Please design the housing of a small pneumatic rotary actuator. Two pistons slide in a 30 mm bore along X; a shaft crosses it along Y. The datum is where the axes meet, with Z up.

- Covers close the ends at X = ±47.5, each with a 30 mm spigot and four M5 screws on a 28 mm square.
- Bearing housings seat at Y = ±17.5, the two seats 35 ±0.05 apart. Each has a 16 mm sleeve, a 28.8 mm flange and four M3 screws on a 22 mm circle, at 45° to X.
- Customers bolt to Y = ±20: four M5, 6 deep, on a 28 mm square.
- Two M5 stop screws come down from the top at X = ±4.5, Y = 9.5. Each is pushed up with 1,060 N, and with an estimated 1,900 N in a hard stop.
- An M5 vent enters from the top at Y = −11.5.
- A switch rail needs a groove 8 wide and 1.2 deep along the top.

Air reaches 1.0 MPa, oil-free, at 0 to 60 °C. We need 5,000 a year.

Everything that runs along X has a constant section, so I extrude it in 6063-T6: 40 mm square with R5 corners and the rail groove in the die. It is sawn to 95 mm.

Pressure hardly matters. Beside the cover screws' threads the wall is 2.3 mm, and 1.0 MPa gives 1 × 30/(2 × 2.3) = 7 MPa. The stop screws matter more. They have about 8 mm of thread between the top and the bore, which 1,900 N loads to roughly 1,900/(π × 5 × 8) = 15 MPa.

An extruded side is too loose a reference for seats 35 ±0.05 apart. I mill the first recess floor from the bored axis and the second from the first, each nominally 2.5 mm deep.

Seals on dry air need a hard, smooth wall, so the bore is honed to 30.04 and hard anodised, which closes it to about 30.015. A 30° lead-in, 1 mm long, lets the seals enter uncut.

The part in CadQuery (millimetres):

```python
"""Body."""

from math import radians, sqrt, tan
import cadquery as cq

TAP_DRILL = {3: 2.5, 4: 3.3, 5: 4.2}
DRILL_POINT = 140
BODY_LENGTH = 95
BODY_SIDE = 40
BODY_CORNER = 5
RAIL_WIDTH, RAIL_DEPTH, RAIL_CORNER = 8, 1.2, 0.4  # groove for the switch rail
BORE = 30  # H9 once anodised
HONED_BORE = BORE + 0.04  # Ra 0.4; the coat closes it by 0.025
BORE_LEAD = 1  # 30 degree lead-in for the seals
MOUNT_SQUARE = 28
MOUNT_THREAD, MOUNT_DRILL = 6, 8
COVER_SQUARE = 28
COVER_THREAD, COVER_DRILL = 12.5, 15
RECESS_D, RECESS_DEPTH = 29, 2.5
CROSS_BORE = 16  # H7, for the retainers' sleeves
RETAINER_CIRCLE = 22
STOP_X, STOP_Y = 4.5, 9.5
RETAINER_TAP_DEPTH, STOP_TAP_DEPTH = 7, 13  # both run through into the bore
RELIEF_Y = -11.5  # relief port, M5 (ISO 16030)
RELIEF_THREAD, RELIEF_DRILL, RELIEF_PASSAGE = 5, 7, 2
MOUTH = 0.2  # chamfer outside a thread's major diameter
LEAD_IN = 0.3
HALF = BODY_SIDE / 2


def half_section(*points):
    """A closed outline of (radius, z) points, to be revolved about Z."""
    return cq.Workplane("XZ").polyline(points).close()


def drilled(d, depth):
    """The room of a drilled hole that runs from z = 0 down, with the drill's point."""
    r = d / 2
    outline = half_section((0, 1), (r, 1), (r, -depth), (0, -depth - r / tan(radians(DRILL_POINT / 2))))
    return outline.revolve(360, (0, 0, 0), (0, 1, 0))


def tapped(size, thread, depth):
    """The room of a tapped hole: the thread at its major diameter, and the tap drill's hole beyond it."""
    r, core = size / 2, TAP_DRILL[size] / 2
    outline = half_section((0, 1), (r + MOUTH, 1), (r + MOUTH, 0), (r, -MOUTH), (r, -thread), (core, -thread), (core, -depth),
                           (0, -depth - core / tan(radians(DRILL_POINT / 2))))
    return outline.revolve(360, (0, 0, 0), (0, 1, 0))


def holes(workplane, points, hole):
    """The room of one hole, repeated at points of a workplane."""
    return workplane.pushPoints(points).eachpoint(lambda loc: hole.val().moved(loc), True)


def square_of(side):
    return [(sx * side / 2, sy * side / 2) for sx, sy in ((1, 1), (-1, 1), (-1, -1), (1, -1))]


RETAINER_HOLES = square_of(RETAINER_CIRCLE / sqrt(2))
BODY_ENDS = [cq.Plane((s * BODY_LENGTH / 2, 0, 0), (0, s, 0), (s, 0, 0)) for s in (-1, 1)]  # left, right
BODY_FACES = [cq.Plane((0, s * HALF, 0), (-s, 0, 0), (0, s, 0)) for s in (-1, 1)]  # front, rear
BODY_TOP = cq.Plane((0, 0, HALF), (1, 0, 0), (0, 0, 1))

# The extrusion's outside.
body = (
    cq.Workplane("XY")
    .box(BODY_LENGTH, BODY_SIDE, BODY_SIDE)
    .edges("|X")
    .fillet(BODY_CORNER)
    .cut(cq.Workplane("XY", origin=(0, 0, HALF)).box(BODY_LENGTH + 2, RAIL_WIDTH, 2 * RAIL_DEPTH))
)
body = (
    body.edges("|X")
    .edges(cq.selectors.BoxSelector((-1, -RAIL_WIDTH, HALF - 2 * RAIL_DEPTH), (1, RAIL_WIDTH, HALF + 1)))
    .fillet(RAIL_CORNER)
)

# The bore, with a lead-in at each end
lead, lead_r = BORE_LEAD, HONED_BORE / 2 + BORE_LEAD * tan(radians(30))
end_x = BODY_LENGTH / 2
body = body.cut(
    cq.Workplane("XY")
    .polyline([
        (-end_x, 0), (-end_x, lead_r), (-end_x + lead, HONED_BORE / 2),
        (end_x - lead, HONED_BORE / 2), (end_x, lead_r), (end_x, 0),
    ])
    .close()
    .revolve(360, (0, 0, 0), (1, 0, 0))
)

# The cross bore, with a recess and a lead-in at front and rear
cross_r, floor = CROSS_BORE / 2, HALF - RECESS_DEPTH
body = body.cut(
    cq.Workplane("XY")
    .polyline([
        (0, -HALF), (RECESS_D / 2, -HALF), (RECESS_D / 2, -floor),
        (cross_r + LEAD_IN, -floor), (cross_r, -floor + LEAD_IN),
        (cross_r, floor - LEAD_IN), (cross_r + LEAD_IN, floor),
        (RECESS_D / 2, floor), (RECESS_D / 2, HALF), (0, HALF),
    ])
    .close()
    .revolve(360, (0, 0, 0), (0, 1, 0))
)

for end in BODY_ENDS:
    body = body.cut(holes(cq.Workplane(end), square_of(COVER_SQUARE), tapped(5, COVER_THREAD, COVER_DRILL)))

for face in BODY_FACES:
    body = body.cut(holes(cq.Workplane(face), square_of(MOUNT_SQUARE), tapped(5, MOUNT_THREAD, MOUNT_DRILL)))
    recess = cq.Workplane(face).workplane(offset=-RECESS_DEPTH)
    body = body.cut(holes(recess, RETAINER_HOLES, tapped(3, RETAINER_TAP_DEPTH, RETAINER_TAP_DEPTH + 1)))

stops = [(-STOP_X, STOP_Y), (STOP_X, STOP_Y)]
relief = [(0, RELIEF_Y)]
body = (
    body.cut(holes(cq.Workplane(BODY_TOP), stops, tapped(5, STOP_TAP_DEPTH, STOP_TAP_DEPTH + 1)))
    .cut(holes(cq.Workplane(BODY_TOP), relief, tapped(5, RELIEF_THREAD, RELIEF_DRILL)))
    .cut(holes(cq.Workplane(BODY_TOP), relief, drilled(RELIEF_PASSAGE, STOP_TAP_DEPTH)))
)

result = body
```
